A scooter's rear shock absorber hangs from the frame on a steel sleeve, and this part fills the space between that sleeve and the shock's aluminium eye. It must hold both without grease or fasteners and keep road buzz out of the frame.

Take the eye's centre as datum. The eye's hole is 22.4 mm in diameter and 18 mm wide, with 0.5 mm chamfers. The sleeve is 14 mm outside and runs 10 mm to each side. Bracket plates clamp its ends, so nothing may stand out past them once fitted.

The shock swings about 5 degrees each way. It presses across the eye with 900 N normally and 5,000 N in a pothole. Expect spray and -20 to +40 °C. We need 20,000 a year.

The joint must twist without sliding, so I mould the bush in natural rubber and let squeeze hold it. The gap between eye and sleeve is 4.2 mm. A bush 23 mm outside with a 13.6 mm bore has a 4.7 mm wall, so it is compressed by about 11%.

Squeezed rubber goes endways. The bush is therefore only 18.5 mm long, and each end is dished 1.5 mm deep from 20 mm diameter down to the bore. Its 4,720 mm³ in a 240 mm² ring gives 19.7 mm, or slightly less as it fills the eye's chamfers, inside the sleeve's 20. The outer edges are rounded 1.2 mm to start it into the eye.

Five degrees moves the sleeve's surface 0.6 mm, which the wall takes in shear. A pothole gives 5,000 / (14 × 18) = 20 MPa, which is high for rubber and needs an endurance test.

The part in CadQuery (millimetres):

```python
"""Eye bush."""

import cadquery as cq

BUSH_D, BUSH_BORE, BUSH_L, BUSH_ROUND = 23, 13.6, 18.5, 1.2
BUSH_DISH, BUSH_DISH_D = 1.5, 20  # its ends are moulded hollow; pressed in, it fills out to 19.5 long

outside = [(BUSH_D / 2, -BUSH_L / 2), (BUSH_D / 2, BUSH_L / 2)]
bore = [
    (BUSH_DISH_D / 2, BUSH_L / 2),
    (BUSH_BORE / 2, BUSH_L / 2 - BUSH_DISH),
    (BUSH_BORE / 2, BUSH_DISH - BUSH_L / 2),
    (BUSH_DISH_D / 2, -BUSH_L / 2),
]

result = (
    cq.Workplane("XZ")
    .polyline(outside + bore)
    .close()
    .revolve(360, (0, 0, 0), (0, 1, 0))
    .edges("%CIRCLE")
    .edges(cq.selectors.RadiusNthSelector(-1))
    .fillet(BUSH_ROUND)
)
```
